- Two in each robot wrist, 2,000 a year. Each holds a gear shaft's bearings, so that shaft and gears go in as one cartridge.
- Datum: the bevel gears' apex, measured outward along the shaft.
- Inside: two ball bearings, 15 x 32 x 9, from 35.5 to 105.5 overall. Their outer rings must be able to slide slightly. Between them a shaft seal, 20 x 32 x 7, is pressed into the same bore, at 89.5 to 96.5.
- Outside: the housing has a 56 mm bore from 72 to a flat face at 104, in a pocket of 41 mm half width. Oil must not pass between them.
- One of the two also carries a ball bearing of 50 bore at 50 to 62, and a seal's lip for 50 mm at 62 to 70.
- A spur gear of 60 mm tip diameter is already on the shaft, from 118 outward, when the part is screwed in.
- Gear forces up to 1.3 kN.

One sleeve serves both places, so every one gets the 50 mm nose that only one place needs. It is turned from C45 and drilled in a jig.

The bore is 32. An inner lip of 28 stops the first bearing at 35.5, and a circlip groove at 105.7 leaves the pair 0.3 mm of float, 0.1 of it the circlip's own play in its groove. Round the bearings the nose keeps a wall of 9 mm.

From 72 outward it grows to 55.98, which centres it in the housing with 0.02 mm of play. An O-ring in a groove there and the shaft seal inside separate the oil rooms. The flange, 80 by 6, seats at 104 and fits the pocket with 1 mm to spare.

The shoulder lies at 72, where the housing's bore begins, because the 50 mm seal ends at 70. A shoulder at 70 would have no gap to the seal and could rub on it as the wrist bends; at 72 the gap is 2 mm.

Two M5 screws lie at radius 35. Their heads, 8.5 across, reach in to 30.75 and so just pass the gear's teeth at 30. The cartridge can be tightened with its gear on.

The model, in OpenSCAD:

```openscad
// Bearing sleeve.

$fn = 96;
eps = 0.5;

CLEAR_5 = 5.5;  // ISO 273, medium
BORE_CLIP_32 = [1.2, 33.7, 1.3];  // DIN 472
LEAD = 0.5;  // lead-in chamfer
PILOT_PLAY = 0.02;  // off the diameter of every spigot, h6; its seat is H7
SHIM = 0.5;  // behind each mitre gear; picked from 0.1 to 1, by gauging its seat, to give the mounting distance marked on the gear
CORD_GROOVE = [2.7, 1.5];
NECK_Y = [-70, 45];
OVAL_Y = [-140, NECK_Y[0] - 2];  // the housing's cheek, whose inner face stands 2 off the neck and its seal
POCKET_Y = -104;
SLEEVE_D = 56;
SLEEVE_FLANGE = [80, 6];
SLEEVE_NOSE = -33;
SLEEVE_POINTS = ring(35, 2, 90);
SMALL_MITRE = [2, 20, 8, 15, 24, 35];
SMALL_SEAT = SMALL_MITRE[5] + SHIM;

BEARING_6002 = [15, 32, 9];
SLEEVE_SPAN = 70;
SLEEVE_FLOAT = 0.2;
CROSS_SEAT = BEARING_6002[1];
SLEEVE_END = -POCKET_Y + SLEEVE_FLANGE[1];
SLEEVE_CLIP = SMALL_SEAT + SLEEVE_SPAN + SLEEVE_FLOAT;
SLEEVE_CORD = -POCKET_Y - 10;
SLEEVE_R = (SLEEVE_D - PILOT_PLAY) / 2;
SLEEVE_PROFILE = [
    [14, -SLEEVE_NOSE],
    [25, -SLEEVE_NOSE, 1],
    [25, -OVAL_Y[1]],
    [SLEEVE_R, -OVAL_Y[1], LEAD],
    each groove(SLEEVE_R, SLEEVE_D / 2 - CORD_GROOVE[1], SLEEVE_CORD, CORD_GROOVE[0]),
    [SLEEVE_R, -POCKET_Y],
    [SLEEVE_FLANGE[0] / 2, -POCKET_Y, LEAD],
    [SLEEVE_FLANGE[0] / 2, SLEEVE_END, LEAD],
    [CROSS_SEAT / 2, SLEEVE_END, LEAD],
    [CROSS_SEAT / 2, SLEEVE_CLIP + BORE_CLIP_32[2]],
    [BORE_CLIP_32[1] / 2, SLEEVE_CLIP + BORE_CLIP_32[2]],
    [BORE_CLIP_32[1] / 2, SLEEVE_CLIP],
    [CROSS_SEAT / 2, SLEEVE_CLIP],
    [CROSS_SEAT / 2, SMALL_SEAT],
    [14, SMALL_SEAT]
];

function ring(r, count, start = 0) =
    [for (k = [0 : count - 1]) r * [cos(start + 360 * k / count), sin(start + 360 * k / count)]];

// The corners of a turned groove that starts at z.
function groove(r, floor_r, z, width) =
    [[r, z], [floor_r, z], [floor_r, z + width], [r, z + width]];

function xy(p) = [p[0], p[1]];

// The point that lies so far from one corner towards another.
function towards(from, to, distance) = from + (to - from) * distance / norm(to - from);

// A profile of [r, z] corners; a third number breaks that corner by so much.
function chamfered(profile) = let (n = len(profile)) [
    for (i = [0 : n - 1])
        let (here = profile[i])
        if (len(here) == 2)
            here
        else
            each [for (other = [profile[(i + n - 1) % n], profile[(i + 1) % n]])
                towards(xy(here), xy(other), here[2])]
];

// A profile of [r, z] corners revolved about z.
module turned(profile) {
    rotate_extrude()
        polygon(chamfered(profile));
}

module sleeve() {
    difference() {
        turned(SLEEVE_PROFILE);
        for (p = SLEEVE_POINTS)
            translate([p[0], p[1], SLEEVE_END - SLEEVE_FLANGE[1] - eps])
                cylinder(d = CLEAR_5, h = SLEEVE_FLANGE[1] + 2 * eps);
    }
}

sleeve();
```
